The rear cover of a round delivery robot is also its bumper, but a battery opening 216 mm wide weakens it: above the opening only a strip of 3 mm ABS, 56 mm high, is left. Design what stiffens that strip, so that a push of about 50 N in the middle reaches the supports, which stand at ±58 degrees from straight back. The cover's inside radius is 247 mm. Heights from the floor: a sensor in the middle reaches up to 243 mm, a fixed deck of 238 mm radius has its top at 249 mm, and a tinted band begins inside the cover at 268 mm. The cover moves 2.5 mm in any level direction. Electronics on the deck need everything inside a radius of 220 mm, and seam blocks begin at ±83 degrees.

A level push bends the strip across its 3 mm, where it is weakest: 56 x 3³ / 12 = 126 mm⁴. A flat rib lying level inside the wall, 20 mm deep and 6 mm thick, has 6 x 20³ / 12 = 4,000 mm⁴ by itself, some thirty times as much.

It is an arc cut with a router from flat 6 mm ABS sheet. A laser would melt and char the edge that is to be cemented, and its fumes from ABS are poisonous. No bending or mould is needed, and ABS can be solvent-cemented to the ABS cover along its whole outer edge.

The arc covers 150 degrees. It runs far past the opening, whose edges lie at about ±26 degrees, and beyond the supports' ±58 degrees, and stops short of the seam blocks. With its underside at 253 mm, it slides 4 mm above the deck when the bumper moves and leaves 9 mm below the tinted band. Its inner radius of 227 mm keeps clear of the electronics through the full travel.

The model, in OpenSCAD:

```openscad
// Shell rib. z = 0 is its underside, 253 mm above the floor; z is the cover's axis, and +x points straight back.

$fn = 360;

DRUM_R = 250;
SHELL_T = 3;
INNER_R = DRUM_R - SHELL_T;
RIB_W = 20;
RIB_T = 6;
RIB_ANGLE = 150;

// A ring about z, centred on +x if it is a sector.
module hoop(r0, r1, z0, z1, degrees = 360) {
    rotate([0, 0, -degrees / 2])
        rotate_extrude(angle = degrees)
            translate([r0, z0])
                square([r1 - r0, z1 - z0]);
}

hoop(INNER_R - RIB_W, INNER_R, 0, RIB_T, RIB_ANGLE);
```
